Design the bar by which thumb and finger turn a small laboratory valve.

- It crosses a PTFE head, Ø14.8 mm, through a reamed Ø6 mm hole. Datum: the middle of that hole, on the axis of turning. The bar reaches out equally on both sides.
- Fingers push its two ends in opposite directions, with up to 0.68 N·m in all. They may also pull along the axis of turning, with 100 N shared by both ends.
- It must not slide out or work loose, though PTFE creeps under steady pressure. No metal and no glue.
- Its swing must stay within Ø45 mm. Tube nuts reach up to 7 mm below its axis.
- Acid fumes and splashes reach it, but not the medium in the line.
- 5,000 a year.

Turning at 0.68 N·m bends the Ø6.1 × 37 mm bar with only 9 MPa at the head. The 100 N pull is worse: 50 N at each end puts up to 50 × (18.5 − 3.7) / 18.2 = 41 MPa on the waist. PTFE would bend. PVDF yields near 50 MPa and resists acid splashes.

The bar is 0.1 mm larger than its hole, for a press fit. Creep will relax that grip, so the middle has a waist of Ø5.7 mm, 3 mm long, with a 0.5 mm ramp at each end. The head springs back into it and locks the bar lengthways and on centre.

It is sawn from rod and turned half at a time, so that little of the soft rod stands out of the chuck. The two cuts meet in the waist, where a small step doesn't disturb the press fit. Domes 1.5 mm high finish the ends for the fingers.

CAD program (build123d, mm):

```python
"""Handle pin."""

from build123d import *

PIN_HOLE_D = 6
TIGHT = 0.1  # in the head
PIN_D, PIN_L, DOME_H = PIN_HOLE_D + TIGHT, 37, 1.5
DOME_R = (PIN_D**2 / 4 + DOME_H**2) / (2 * DOME_H)
WAIST_D, WAIST_L, WAIST_RAMP = 5.7, 3, 0.5  # the head closes into it and locks the pin

with BuildPart() as pin:
    with BuildSketch(Plane.XZ):
        with BuildLine():
            Polyline((0, PIN_L / 2), (0, 0), (WAIST_D / 2, 0), (WAIST_D / 2, WAIST_L / 2),
                     (PIN_D / 2, WAIST_L / 2 + WAIST_RAMP), (PIN_D / 2, PIN_L / 2 - DOME_H))
            RadiusArc((0, PIN_L / 2), (PIN_D / 2, PIN_L / 2 - DOME_H), DOME_R)
        make_face()
    revolve(axis=Axis.Z)
    mirror(about=Plane.XY)

result = pin.part
```
